Our survey boat steers by running one thruster ahead and the other astern, so its propellers have to work in both directions.

1. Power: 3 N m at 1,200 rpm, peak 4.2 N m. Thrust up to 147 N.
2. Shaft seat 10.5 mm in diameter and 36 mm long; its aft end is the datum. A heavy washer, 21 mm across, closes it there.
3. A 4 mm drive pin, 28 mm long, crosses the shaft 30 mm forward of the datum. The propeller slides on from aft.
4. The thruster body ahead is 44 mm across, 2 mm from the end of the seat.
5. Swept radius below 110 mm, as a skeg guards it to 115 mm.
6. Salt water, with weed and the odd floating stick.
7. 160 a year, and no budget for a mould.

With no mould, I sinter it from PA12 powder, with the blades in the plane of the layers so that bending doesn't peel them apart.

It has two blades, about 200 mm across with 200 mm pitch. Each section is a symmetrical lens with rounded edges, which pushes alike both ways. Each blade carries 74 N at about 70 mm radius, or 3.5 N m at the hub. There it is about 36 mm long and 13 to 14 mm thick, which gives roughly 7 MPa. A 2.5 mm fillet eases the root.

The hub grows from 38 to 44 mm to meet the body ahead. A slot 4.3 mm wide, open forward, drops over the drive pin. At peak torque each end of the pin presses with about 220 N on 34 mm², or 6 MPa. Thrust ahead also goes into the pin; astern it goes into the washer.

The model, in CadQuery:

```python
"""Propeller. z runs forward along the shaft, and the datum, the aft end of the shaft's seat, lies at z = 18."""

from math import atan, degrees, pi
import cadquery as cq

SIDES = (-1, 1)  # the two faces of a blade's section
PROP_PITCH = 200
HUB_AT, HUB_D, HUB_TIP_D, BLADE_AT, BLADE_EDGE, DRIVE_PIN = (18, 54), 44, 38, 36, 0.5, (48, 4, 28)
BLADE = [(15, 30, 15, 0), (32, 44, 12, 1), (50, 56, 9, 3), (68, 58, 6, 7), (84, 48, 4, 12), (94, 30, 3, 16), (98, 12, 2.4, 18)]  # radius, chord, thickness, skew
BLADE_FILLET, HUB_SEAT = 2.5, 10.5  # root fillet's radius, diameter of the shaft's seat


def blade_section(chord, thick):
    """A lens with rounded edges, which pushes alike ahead and astern."""
    lens = cq.Wire.assembleEdges([
        cq.Edge.makeThreePointArc(
            cq.Vector(s * chord / 2, 0, 0), cq.Vector(0, s * thick / 2, 0), cq.Vector(-s * chord / 2, 0, 0)
        )
        for s in SIDES
    ])
    return lens.fillet2D(BLADE_EDGE, lens.Vertices())


sections = []
for r, chord, thick, skew in BLADE:
    plane = cq.Plane(origin=(r, -skew, BLADE_AT - skew / 3), xDir=(0, 1, 0), normal=(1, 0, 0))
    pitch = cq.Location((0, 0, 0), (0, 0, 1), degrees(atan(PROP_PITCH / (2 * pi * r))))
    sections.append(blade_section(chord, thick).moved(cq.Location(plane) * pitch))
blade = cq.Workplane(obj=cq.Solid.makeLoft(sections))

hub = (
    cq.Workplane("XZ")
    .polyline([(0, HUB_AT[0]), (HUB_TIP_D / 2, HUB_AT[0]), (HUB_D / 2, HUB_AT[1]), (0, HUB_AT[1])])
    .close()
    .revolve(360, (0, 0), (0, 1))
    .faces("<Z").edges().fillet(2)
)

propeller = blade.union(blade.rotate((0, 0, 0), (0, 0, 1), 180)).union(hub)

# the blades' roots
propeller = (
    propeller.edges()
    .filter(lambda e: e.geomType() == "BSPLINE" and abs(e.Center().x) < HUB_D)
    .fillet(BLADE_FILLET)
)

# the shaft's seat
propeller = (
    propeller.faces(">Z")
    .workplane(origin=(0, 0, HUB_AT[1]))
    .cskHole(HUB_SEAT + 0.3, HUB_SEAT + 2, 90)
)

# the drive pin's slot
at, d, length = DRIVE_PIN
slot = (
    cq.Workplane("XY", origin=(0, 0, at - d / 2 - 0.3))
    .rect(d + 0.3, length + 2)
    .extrude(HUB_AT[1])
    .edges("|Z").fillet(1)
)

result = propeller.cut(slot)
```
